Needed: the crankshaft of a rotary table, with the worm that drives its wheel. All positions run along the shaft from the middle of the mesh, in millimetres.

- Wheel: bronze, 36 teeth, module 1.25, 9 wide, axes 30.5 apart. One turn moves one tooth, and the wheel must not drive the shaft.
- Housing: bore 13 from 19.5 to 68.5; both end faces can take thrust. Oil drips in at 35.1.
- Two lock nuts M12 x 1, each 4 thick, against the outer end face.
- Dial: bore 10, from 78.1 to 89.6, M4 set screw at 86.6; it must turn for zeroing.
- Handwheel: bore 10, from 89.6 to 115.6, M4 set screw at 95.6.
- The shaft goes in through a 19.5 hole, worm first. Beside the worm, a fixed boss reaches 21 from the wheel's axis.

The wheel carries 10 N m both ways. 1,500 a year.

The wheel's pitch radius is 22.5 mm, which leaves the worm a 16 mm pitch diameter. Its lead angle is 4.5°, low enough for friction to hold it. Outside it is 18.5 mm, so it passes the hole and clears the boss.

Thrust is 10/0.0225 = 444 N. A 17 mm collar takes it at the inner end of the housing, and the lock nuts at the outer end.

The shaft is turned from tempered 42CrMo4, the worm cut with a form tool. The neck behind it is 12 mm, below the worm's 12.9 mm root, so the tool runs out freely. About 6 N m of bending there gives 36 MPa. Nitriding hardens the worm against the bronze, and the journal is ground to 0.015 mm of play.

A pocket 0.4 mm deep gathers oil at 35.1. The handwheel's screw sits on a flat; the dial's sits in a 9 mm groove, where its marks cannot jam the bore. The end runs on to 135.

The part in FreeCAD (millimetres):

```python
"""Worm shaft."""

import FreeCAD as App
import Part
from FreeCAD import Vector
from math import hypot, pi, radians, sqrt, tan

RUN = 0.04
CLOSE = 0.015
EDGE = 0.5
BIG_EDGE = 1
RELIEF_W = 2
RELIEF_DEEP = 0.7
OIL_RING_R = 46.5
OIL_POCKET_W = 8
OIL_POCKET_DEEP = 0.4
MODULE = 1.25
WHEEL_TEETH = 36
WORM_PD = 16
WORM_L = 18
NECK_D = 12
COLLAR_D = 17
COLLAR_FROM = 15.5
SLEEVE_FROM = 19.5
SLEEVE_BORE = 13
NUT_M = 12
NUT_ROOM_H = 9.5
WORM_AT = 22.5
SHAFT_D = 10
SHAFT_END = 135
NOSE_END = 68.5
DIAL_L = 14
DIAL_HUB_L = 7
DIAL_GAP = 0.1
DIAL_GROOVE_W = 1
HAND_SET_Z = 6
FLAT_DEEP = 0.8
FLAT_L = 8
SET_GROOVE_D, SET_GROOVE_W = 9, 5  # keeps the marks of the dial's screw off the shaft's fit
TABLE_AT = 4
CRANK_AT = 68
LEAD = pi * MODULE
WHEEL_R = MODULE * WHEEL_TEETH / 2
CENTRES = WHEEL_R + WORM_PD / 2
WORM_D, WORM_ROOT = WORM_PD + 2 * MODULE, WORM_PD - 2.5 * MODULE
GROOVE_TIP = LEAD / 2 - 2.5 * MODULE * tan(radians(20))
GROOVE_Z = LEAD * (((WORM_AT + 90 - TABLE_AT) / 10 + (CRANK_AT + 90) / 360) % 1)  # a groove faces a tooth of the wheel
DRAIN_AT = sqrt(OIL_RING_R ** 2 - CENTRES ** 2)
THREAD_END = NOSE_END + NUT_ROOM_H - EDGE
DIAL_FROM = NOSE_END + DIAL_GAP
HAND_FROM = DIAL_FROM + DIAL_L + DIAL_HUB_L
DIAL_SET_Z = DIAL_L + (DIAL_GROOVE_W + DIAL_HUB_L) / 2


def chamfered(corners):
    """Turns each (x, y, size) among the (x, y) corners into a chamfer."""
    points = []
    for k, (x, y, *size) in enumerate(corners):
        for u, v, *_ in (corners[k - 1], corners[(k + 1) % len(corners)]) if size else ():
            share = size[0] / hypot(u - x, v - y)
            points.append((x + (u - x) * share, y + (v - y) * share))
        if not size:
            points.append((x, y))
    return points


def turned(corners):
    """A solid of revolution about z, from (diameter, z) and (diameter, z, chamfer) corners."""
    points = [Vector(x, 0, z) for x, z in chamfered([(d / 2, *rest) for d, *rest in corners])]
    profile = Part.Face(Part.makePolygon(points + points[:1]))
    return profile.revolve(Vector(0, 0, 0), Vector(0, 0, 1), 360)


def shaft_grooves():
    """The diameter and the two edges of the oil pocket, the thread relief and the groove under the dial's screw."""
    return [(d, at - width / 2, at + width / 2) for d, at, width in ((SLEEVE_BORE - 2 * OIL_POCKET_DEEP, DRAIN_AT, OIL_POCKET_W),
            (NUT_M - 2 * RELIEF_DEEP, NOSE_END - RELIEF_W / 2, RELIEF_W), (SET_GROOVE_D, DIAL_FROM + DIAL_SET_Z, SET_GROOVE_W))]


end, tip, root = WORM_L / 2, WORM_D / 2, WORM_ROOT / 2
part = turned([(0, -end), (WORM_D, -end, BIG_EDGE), (WORM_D, end), (NECK_D, end), (NECK_D, COLLAR_FROM), (COLLAR_D, COLLAR_FROM),
               (COLLAR_D, SLEEVE_FROM), (SLEEVE_BORE - CLOSE, SLEEVE_FROM), (SLEEVE_BORE - CLOSE, NOSE_END - RELIEF_W - 1), (NUT_M, NOSE_END - RELIEF_W),
               (NUT_M, THREAD_END, RELIEF_DEEP), (SHAFT_D - RUN, THREAD_END), (SHAFT_D - RUN, SHAFT_END, BIG_EDGE), (0, SHAFT_END)])
for d, near, far in shaft_grooves():
    part = part.cut(turned([(d, near), (COLLAR_D, near), (COLLAR_D, far), (d, far)]))

mouth = GROOVE_TIP / 2 + (tip + 0.5 - root) * tan(radians(20))
profile = Part.makePolygon([Vector(root, 0, -GROOVE_TIP / 2), Vector(tip + 0.5, 0, -mouth), Vector(tip + 0.5, 0, mouth),
                            Vector(root, 0, GROOVE_TIP / 2), Vector(root, 0, -GROOVE_TIP / 2)])
helix = Part.Wire(Part.makeLongHelix(LEAD, 7 * LEAD, root, 0))
groove = helix.makePipeShell([profile], True, True)
part = part.cut(groove.translated(Vector(0, 0, GROOVE_Z - 4 * LEAD)))

flat = Part.makeBox(SHAFT_D, SHAFT_D, FLAT_L,
                    Vector(SHAFT_D / 2 - FLAT_DEEP, -SHAFT_D / 2, HAND_FROM + HAND_SET_Z - FLAT_L / 2))
result = part.cut(flat)
Part.show(result)
```
